When a crew takes the clamp off the nose or tail of our underwater vehicle, that module must stay in place on the hull until they are ready to lift it away. Please design the piece it hangs on; the same one serves both ends, so we need 100 a year.

The datum is the outer face of the hull's bulkhead, an aluminium plate 14 mm thick. You may go 10 mm into it, but not through, as the far side is dry. Outward there is 30 mm of room. The module slides on along the hull's axis and is then locked by an M4 set screw that comes in from the side, centred 16 mm from the face. All holes will be bored to suit your piece.

The heavier module weighs 3.9 kg, so count on 40 N across the piece at the screw. It sits in sea water for weeks.

The load is small but the piece stays wet, so I turn it from 316 and passivate it. At 6 mm diameter, 40 N at 16 mm bends the root with 640 N mm, which is 30 MPa and leaves a wide margin for a knock.

The pin is 30 mm long. Eight millimetres press into a 5.97 mm blind hole, and a slight taper starts it straight. The other 22 mm stand out, and the last 2 mm taper to 4 mm so that the module finds the pin by feel.

A groove centred 16 mm from the face takes the set screw. It is 4.4 mm wide, 0.2 mm clear on each side of an M4, and 4 mm in diameter at its floor. Since it runs all round, the pin can be pressed in at any angle.

CAD program (OpenSCAD, mm):

```openscad
// Hanger pin.

$fn = 96;

PILOT_L = 4;
LOCK_Z = 12;
HANGER_D = 6;
HANGER_IN = 8;
HANGER_OUT = 18;
HANGER_GROOVE = [4, 4.4];  // root diameter, width


// Its z runs outward into tail or nose, from 4 mm outside the bulkhead's face, which lies at z = -PILOT_L.
module hanger_profile() {
    r = HANGER_D / 2;
    root = -PILOT_L - HANGER_IN;
    polygon([
        [0, root],
        [r - 0.3, root],
        [r, root + 1],
        [r, HANGER_OUT - 2],
        [r - 1, HANGER_OUT],
        [0, HANGER_OUT]
    ]);
}


module pin() {
    d = HANGER_GROOVE[0];
    wide = HANGER_GROOVE[1];
    rotate_extrude()
        difference() {
            hanger_profile();
            translate([d / 2, LOCK_Z - wide / 2])
                square([HANGER_D, wide]);
        }
}

pin();
```
